Every digit of a prosthetic hand plugs into the shell through this piece; 1,000 a year. Origin at the knuckle pivot, X to the fingertip, Z to the back, in mm.

The shell's pocket is 10.9 wide and 15.3 high from Z −7.5, and ends at X −24.5. Its floor has a 2.9 screw hole at X −20.8, reached from the palm. Two steel plates, 1 thick and 4.2 apart, reach back to X −17.8 and are 14.6 high; they have 2.05 holes at (−13.5, 4.6) and (−15.8, −5.4). Between them a 0.7 cord passes under a 5 mm roller at (−8.9, −5.4), then rises at 42° toward the wrist into a liner 2 across, which must not follow it. Under the roller the pocket's floor is cut away, 4.5 wide and 1 clear of the roller, for it and the cord. The digit's root, R9.5, turns 88° and must never touch. A 25 N knock puts 1.6 N m on the plates at the pivot. Sweat and water.

The slanting cord hole and the deep, narrow slots suit sintering, and PA12 is strong enough. The two pin holes lie some 15 mm behind the pivot, where the knock makes 2 N m, and are about 10.3 mm apart, so each pin takes about 190 N. The lower pin bears only on the two outer cheeks, about 7 mm² in all, which makes 27 MPa.

The block is 10.6 × 15 mm, an easy push into the pocket. The plates slide into 1.3 mm slots with flared mouths, and 2 mm cross pins, 10 mm long, hold them. Between the slots the web ends above cord and roller, which leaves them room. The cord's hole is 1.6 mm, so the 2 mm liner can't enter it.

The front is hollowed to R10, 0.5 mm clear of the root, and the hollow runs out toward the palm so that the closed digit stays free. A brass M2.5 insert from below takes the screw. The rear edges are chamfered to find the pocket.

CAD program (FreeCAD, mm):

```python
"""Knuckle block. Carries a digit's two plates, and slides into a pocket of the shell"""

import math
import FreeCAD as App
import Part
from FreeCAD import Vector

SIDE_PLAY = 0.3  # above the roller, and behind the lower cross pin
SLIP = 0.15
ROOT_R = 9.5
ROLLER_D = 5
PLATE_T = 1
PLATE_GAP = 4.2
BIG_PIN = 2
SHANK_LENGTH = 17.8
TURN_AT, CORD_RISE = (-8.9, -5.4), 42  # the roller's axis; the cord passes under the roller, and rises through the block
SHANK_HOLES = [(-13.5, 4.6), (-15.8, -5.4)]
BLOCK_END, BLOCK_FRONT, BLOCK_W, BLOCK_H, CORD_HOLE, SLOT_FLARE = -24.5, -7.5, 10.6, 15, 1.6, 0.4
ROOT_RUN_OUT = -70  # the room round a finger's root runs out this way, so that the closed digit stays free
BLOCK_SCREW_X = -20.8
INSERT_HOLE = 3.5
INSERT_DEPTH = 5
CORD_D = 0.7
POCKET_R = ROOT_R + 0.5
BLOCK_LOW = -BLOCK_H / 2
CORD_WAY = App.Placement(Vector(TURN_AT[0], 0, TURN_AT[1]), App.Rotation(Vector(0, 1, 0), CORD_RISE - 90)) * App.Placement(Vector(-(ROLLER_D + CORD_D) / 2, 0, 0), App.Rotation())  # Z runs up the cord
ON_SIDE = Vector(0, 1, 0)  # lays the cross pins' holes along Y
SIDES = (-1, 1)


def polar(r, angle, about=Vector(0, 0, 0)):
    return about + Vector(r * math.cos(math.radians(angle)), 0, r * math.sin(math.radians(angle)))


def extrude_both(face, amount):
    return face.translated(Vector(0, -amount, 0)).extrude(Vector(0, 2 * amount, 0))


def root_room():
    """The room in which a finger's root turns, from the side."""
    far = polar(POCKET_R, ROOT_RUN_OUT)
    a, b = polar(POCKET_R, ROOT_RUN_OUT + 90), polar(POCKET_R, ROOT_RUN_OUT - 90)
    c, d = b + far, a + far
    return Part.Face(Part.Wire([
        Part.Arc(a, polar(POCKET_R, ROOT_RUN_OUT + 180), b).toShape(),
        Part.LineSegment(b, c).toShape(),
        Part.Arc(c, polar(POCKET_R, ROOT_RUN_OUT, far), d).toShape(),
        Part.LineSegment(d, a).toShape(),
    ]))


slot_end = -SHANK_LENGTH - SLIP
block = Part.makeBox(BLOCK_FRONT - BLOCK_END, BLOCK_W, BLOCK_H, Vector(BLOCK_END, -BLOCK_W / 2, BLOCK_LOW))
block = block.makeChamfer(0.5, [e for e in block.Edges if e.CenterOfMass.x < BLOCK_END + 0.01])
block = block.cut(extrude_both(root_room(), BLOCK_W))

mouth, throat = PLATE_T / 2 + SLIP + SLOT_FLARE, PLATE_T / 2 + SLIP
for side in SIDES:
    y = side * (PLATE_GAP + PLATE_T) / 2
    block = block.cut(Part.makeBox(-2 * slot_end, 2 * throat, 2 * POCKET_R, Vector(slot_end, y - throat, -POCKET_R)))
    # the slots' mouths flare
    points = [(-1, -mouth), (0, -mouth), (1, -throat), (1, throat), (0, mouth), (-1, mouth), (-1, -mouth)]
    flare = Part.Face(Part.makePolygon([Vector(POCKET_R + px, y + py, 0) for px, py in points]))
    block = block.cut(flare.revolve(Vector(0, 0, 0), Vector(0, 1, 0), 360))

# between the plates the web ends above the cord and its roller
roof = CORD_WAY.multVec(Vector(CORD_HOLE / 2 + SLIP, 0, 0))
slope, top = math.tan(math.radians(CORD_RISE)), TURN_AT[1] + ROLLER_D / 2 + SIDE_PLAY
rear = SHANK_HOLES[1][0] - BIG_PIN / 2 - SIDE_PLAY
points = [(rear, roof.z + (roof.x - rear) * slope), (rear, -POCKET_R), (0, -POCKET_R), (0, top), (roof.x - (top - roof.z) / slope, top)]
web_end = Part.Face(Part.makePolygon([Vector(x, 0, z) for x, z in points + points[:1]]))
block = block.cut(extrude_both(web_end, PLATE_GAP / 2))

cord_hole = Part.makeCylinder(CORD_HOLE / 2, -BLOCK_END)
cord_hole.Placement = CORD_WAY
block = block.cut(cord_hole)
for x, z in SHANK_HOLES:
    block = block.cut(Part.makeCylinder(BIG_PIN / 2, 2 * BLOCK_W, Vector(x, -BLOCK_W, z), ON_SIDE))
block = block.cut(Part.makeCylinder(INSERT_HOLE / 2, INSERT_DEPTH, Vector(BLOCK_SCREW_X, 0, BLOCK_LOW)))

result = block.removeSplitter()
Part.show(result)
```
